- Seals a plastic cover to a cast housing against dust and splashes (IP54).
- The housing is a Ø75 cylinder cut off at a slope of 23.5°. Its rim is a flat face, 2.5 to 3.1 mm wide measured square to the cylinder's axis, and up to 4.1 mm at its highest point, where it runs into the fillet of a side port.
- At the rim's lowest point a screw post of the housing, 6.8 mm wide, rises through the part. Its outer corners stand at R34.9 from the cylinder's axis.
- The cover's recess faces the rim. Screwed down, it leaves 1.7 mm between the two faces, and its side wall stands at R37.95 from the cylinder's axis.
- Only three M3 screws hold the cover, so the closing force must stay low.
- The cover is opened for repairs, and the part should come away undamaged.
- Indoor use. 4,500 a year.

A round cylinder cut at a slope has an elliptical rim, so this is an elliptical ring. Its half axes are the radii 34.9 and 37.9, with the long ones divided by cos 23.5°: 38.1 and 41.3. Seen along the cylinder it is round again, and at mid-thickness it stands 0.05 mm inside the recess wall and just clear of the post. Its cut edges are square to the slope, though, so over the 1.7 mm they lean 1.7 x sin 23.5° = 0.7 mm against the wall. At the lowest point wall and post each press about 0.3 mm into the foam, which gives way.

Three screws can't squeeze solid rubber evenly round such a rim, and closed-cell foam needs far less force. At 2.5 mm thick it is pressed to 1.7, about a third, which also takes up unevenness in casting and cover.

The 3 mm width covers the rim to within 0.5 mm of its inner edge, and overhangs it by 0.4 mm on the outside, except at the side port, where the rim is wider. The ring is flat and has no holes, so it is die cut from sheet in one stroke.

CAD program (CadQuery, mm):

```python
"""Small gasket, lying flat: z is square to the sloping rim, not along the cylinder, and the origin is the ring's centre on its underside."""

import math
import cadquery as cq

SLANT = 23.5  # slope of the housing's rim under the cap
GASKET = 2.5


def cos(degrees):
    return math.cos(math.radians(degrees))


radius = 37.5

inner, outer = radius - 2.6, radius + 0.4

result = (
    cq.Workplane("XY")
    .ellipse(outer / cos(SLANT), outer)
    .ellipse(inner / cos(SLANT), inner)
    .extrude(GASKET)
)
```
